Two of these parts, one on each side, hold a crawler's front wheel and let it move fore and aft in the frame. Datum: the wheel's axis.

- Wheel shaft: 35.92 mm ends, each with a flat spot on the front, 15 mm from the axis. The shaft must be locked there.
- Rails above and below, their facing sides 81.5 mm apart.
- Sideways there is 21 mm between the wheel's seal collar and the frame.
- A 30 mm thick cross plate, 76 mm high, pushes from behind; its front face is 212 mm behind the axis. The thrust acts 34.5 mm above the axis.
- Up to 50 kN on each side; 120 mm of travel, in mud.
- The cross plate must stay attached when wheel and springs are pulled out together.

Make 600 a year.

The thrust line is above the shaft, so each block tries to tip between its rails with 50 kN x 34.5 mm = 1,725 N m. Length is the remedy. At 272 mm long the block meets the rails with roughly 6.5 kN at its ends.

It is 80 mm high, which leaves 0.75 mm at each rail, and 20 mm thick in the 21 mm available. Chamfers of 4 mm at the corners help it enter the rails and push mud aside. C45 plate, milled on all working faces, is strong enough: the shaft bears on its 36 mm bore with about 70 MPa.

The push goes straight from the cross plate into the block's end face, so the screws there only have to keep the joint closed. Two M10 threads in that face lie 26 mm below and 2 mm above the axis, because the high thrust opens the joint at the bottom. A third M10 hole runs from the front edge into the bore, for the set screw that locks the shaft.

The model, in build123d:

```python
"""Slide block, drawn lying flat: x points to the rear and y up, from the wheel's axis at mid-thickness. The screws' heights (ZS) are therefore measured along y."""

from math import dist, radians, tan
from build123d import *

IDLER_SPIGOT_D = 36
PLUG_D = 10
BLOCK_H, BLOCK_T, BLOCK_FRONT, BLOCK_REAR, BLOCK_LEAD = 80, 20, 60, 212, 4
YOKE_SCREW_D = 10
YOKE_SCREW_ZS = (-26, 2)
YOKE_TAP_DEPTH = 19
YOKE_DRILL_DEPTH = 24


def chamfered(points):
    """A closed outline; a third number at a corner is its chamfer."""
    out = []
    for before, p, after in zip(points[-1:] + points[:-1], points, points[1:] + points[:1]):
        if len(p) == 2:
            out.append(p)
        else:
            out += [tuple(a + (b - a) * p[2] / dist(p[:2], q[:2]) for a, b in zip(p[:2], q)) for q in (before, after)]
    return out


def outline(points, rounds=()):
    """A face through the points; rounds: (corner, radius) pairs."""
    with BuildSketch() as sketch:
        Polygon(*chamfered(list(points)), align=None)
        for corner, radius in rounds:
            fillet(sketch.vertices().sort_by_distance(corner[:2])[0], radius)
    return sketch.sketch


def section(points, rounds=()):
    """Half the section of a round piece, as (radius, z)."""
    return Plane.XZ * outline(points, rounds)


def drilled(d, start, depth, way=-1):
    """The section of a hole along z with the drill's point."""
    end = start + way * depth
    return section([(0, start), (d / 2, start), (d / 2, end), (0, end + way * d / 2 * tan(radians(20)))])


BLOCK_OUTLINE = [(x, k * BLOCK_H / 2, BLOCK_LEAD) for x, k in ((-BLOCK_FRONT, -1), (BLOCK_REAR, -1), (BLOCK_REAR, 1), (-BLOCK_FRONT, 1))]

with BuildPart() as block:
    extrude(outline(BLOCK_OUTLINE), BLOCK_T / 2, both=True)
    Hole(IDLER_SPIGOT_D / 2)
    with Locations(Plane((-BLOCK_FRONT, 0, 0), z_dir=(-1, 0, 0))):
        Hole(PLUG_D / 2, BLOCK_FRONT)      # M10 set screw
    for z in YOKE_SCREW_ZS:
        at = Plane((BLOCK_REAR, z, 0), (0, 1, 0), (1, 0, 0))
        for d, depth in ((YOKE_SCREW_D, YOKE_TAP_DEPTH), (YOKE_SCREW_D - 1.5, YOKE_DRILL_DEPTH)):
            revolve(at * drilled(d, 0, depth), Axis(at.origin, at.z_dir), mode=Mode.SUBTRACT)

result = block.part
```
